Forty a year are needed of this rocking lever, which adds swashplate motion to stabiliser motion in a helicopter's rotor head. It swings on a 4 mm shoulder screw, 12 mm long, that stands on a flat face, in lined bushes 5.5 mm outside and 4 long. A link to the blade pulls with 14 N, 14 mm from the pivot, and a rod from below acts 33 mm away on the opposite side; both end in balls on M2 × 10 screws, whose centres lie 15.4 mm above the flat face and 3.5 mm above their seats, with 6 mm of each screw inside the ball. On the long side, 17 mm from the pivot, the lever passes over a 7 mm screw head that stands 7.5 mm above the face.

The lever has to clear the screw head, yet stay steady on its pivot. A flat arm 4 mm thick therefore sits on top of a 7.8 mm boss. Centred in its 0.2 mm of end play, the arm's underside runs 0.4 mm above the head. Boss and arm together are 11.8 mm long, and a bush at each end gives a wide stance against the balls, which pull outside the arm.

Four millimetres is also just what the M2 × 10 screws have left below their balls. The forces are small: 14 N × 14 mm is 0.2 N m, only about 6 MPa beside the bore. The 8.5 mm width is there to leave 1.5 mm of wall round the bushes.

Arm and boss are milled from one piece of 6061 on a carrier, and the bush seat is reamed through both so that the two bushes line up.

The part in CadQuery (millimetres):

```python
"""Mixing lever. It turns about z; z = 0 is the arm's underside, 7.9 mm above the flat face when the end play is centred."""

import cadquery as cq

PIVOT_D = 4
END_PLAY = 0.1
LINER = (PIVOT_D, 5.5, 4)
LEVER_EYE = 8.5
MIXER_OUT = 14
MIXER_IN = -33
MIXER_SHOULDER = 12
MIXER_T = 4
MIXER_BOSS = MIXER_SHOULDER - 2 * END_PLAY - MIXER_T

boss = cq.Workplane("XY").circle(LEVER_EYE / 2).extrude(-MIXER_BOSS)

mixer = (
    cq.Workplane("XY")
    .pushPoints([((MIXER_IN + MIXER_OUT) / 2, 0)])
    .slot2D(MIXER_OUT - MIXER_IN + LEVER_EYE, LEVER_EYE)
    .extrude(MIXER_T)
    .union(boss)
    .faces(">Z")
    .workplane(origin=(0, 0, 0))
    .hole(LINER[1])
    .pushPoints([(MIXER_IN, 0), (MIXER_OUT, 0)])
    .hole(2)
)

result = mixer
```
